- Sliding foot of a sprung post that carries a mower's floating outer body. It rises 6 mm when that body is lifted, and a sensor below must notice.
- Datum: the well's floor. The well is 19.35 mm across at its floor and 19.9 mm at its top. A cap closes it at z = 20, with a 12.2 mm guide bore that is fitted from above, over the plunger.
- A return spring, 17 mm outside and 15 mm inside, presses down from the cap; 16 mm of room when at rest.
- A 6 × 3 mm magnet must sit close to the floor.
- On top stands a coil of 2.5 mm wire, 10 mm inside, right-handed, pitch 4.5 mm. Its end sits at z = 31.5, and it must not pull off.
- Loads: 6 N down at rest, 21 N up if the mower is lifted by its outer body, and side pushes.
- Sliding without grease; 120,000 a year.

Acetal slides dry, and this part slides in two places: a 19 mm foot in the well and a 12 mm stem in the cap. That spacing keeps it upright under side pushes.

A 14 mm collar inside the return spring ends at z = 14, so it meets the cap after exactly 6 mm. Above the stem, an 11.5 mm spigot passes through the cap's bore at assembly. It carries a round thread, 0.7 mm deep with a 10.06 mm root, and the coil screws on for two turns until its end butts.

The magnet is pushed down a central bore onto a 1 mm floor and held by 0.1 mm of interference.

The mould parts along the axis, because the thread needs it. A gate scar on the foot could bind in the well, so the gate sits on a flat 0.6 mm below the foot's surface.

The model, in CadQuery:

```python
"""Plunger, drawn at its height in the mower: the well's floor, the brief's z = 0, is at z = 140 here."""

import math
import cadquery as cq

DECK_Z = 160
MAGNET_D = 6
MAGNET_T = 3
PLUNGER_Z = 140
PLUNGER_D = 19
PLUNGER_FOOT = 4
PLUNGER_STEM = 12
LIFT = 6
PLUNGER_FLOOR = 1
GATE_FLAT = PLUNGER_D / 2 - 0.6  # a flat on the foot keeps the gate's scar off the wall of the well
COIL_Z = 171.5
COIL_D = 15
COIL_WIRE = 2.5
COIL_PITCH = 4.5
SPIGOT_D = 11.5
SPIGOT_L = 9


def turned(corners):
    """A half section (r, z), revolved about z."""
    return cq.Workplane("XZ").polyline(corners).close().revolve(360, (0, 0, 0), (0, 1, 0))


def coil_wire(turns, play=0.0):
    """So many turns of the post spring's wire, from its foot on z = 0."""
    path = cq.Wire.makeHelix(COIL_PITCH, COIL_PITCH * turns, (COIL_D - COIL_WIRE) / 2 + 1.6 * play, center=cq.Vector(0, 0, COIL_WIRE / 2))
    start = cq.Plane(origin=path.positionAt(0), normal=path.tangentAt(0))
    return cq.Workplane(start).circle(COIL_WIRE / 2 + play).sweep(path, isFrenet=True)


def spigot_thread(foot):
    """The turns of the round thread that the spring is screwed onto, until its end butts at foot: 0.7 deep, running out at the spigot's tip."""
    turn = coil_wire(1, 0.05)
    return [turn.translate((0, 0, foot + k * COIL_PITCH)).val() for k in range(math.ceil(SPIGOT_L / COIL_PITCH) + 1)]


def plunger_bore():
    """The magnet is pushed down it onto a thin floor, 0.1 tight."""
    grip, land, top = MAGNET_D / 2 - 0.05, PLUNGER_FLOOR + MAGNET_T, COIL_Z + SPIGOT_L - PLUNGER_Z
    bore = turned([(0, PLUNGER_FLOOR), (grip, PLUNGER_FLOOR), (grip, land), (MAGNET_D / 2 + 0.1, land + 1), (3.5, top), (0, top)])
    return bore.translate((0, 0, PLUNGER_Z))


foot, collar, spigot = PLUNGER_Z + PLUNGER_FOOT, DECK_Z - LIFT, SPIGOT_D / 2
stem, top = PLUNGER_STEM / 2, COIL_Z + SPIGOT_L
plunger = turned([(0, PLUNGER_Z), (PLUNGER_D / 2 - 0.5, PLUNGER_Z), (PLUNGER_D / 2, PLUNGER_Z + 2), (PLUNGER_D / 2, foot), (7.15, foot), (7, collar), (stem, collar),
                  (stem, COIL_Z - 3), (spigot, COIL_Z - 1), (spigot, top - 1), (spigot - 0.9, top), (0, top)])
plunger = cq.Workplane(obj=plunger.val().cut(plunger_bore().val(), *spigot_thread(COIL_Z)).clean())
gate = cq.Workplane("XZ", origin=(0, GATE_FLAT, PLUNGER_Z)).rect(2 * PLUNGER_D, 4 * PLUNGER_FOOT).extrude(-PLUNGER_D)

result = plunger.cut(gate)
```
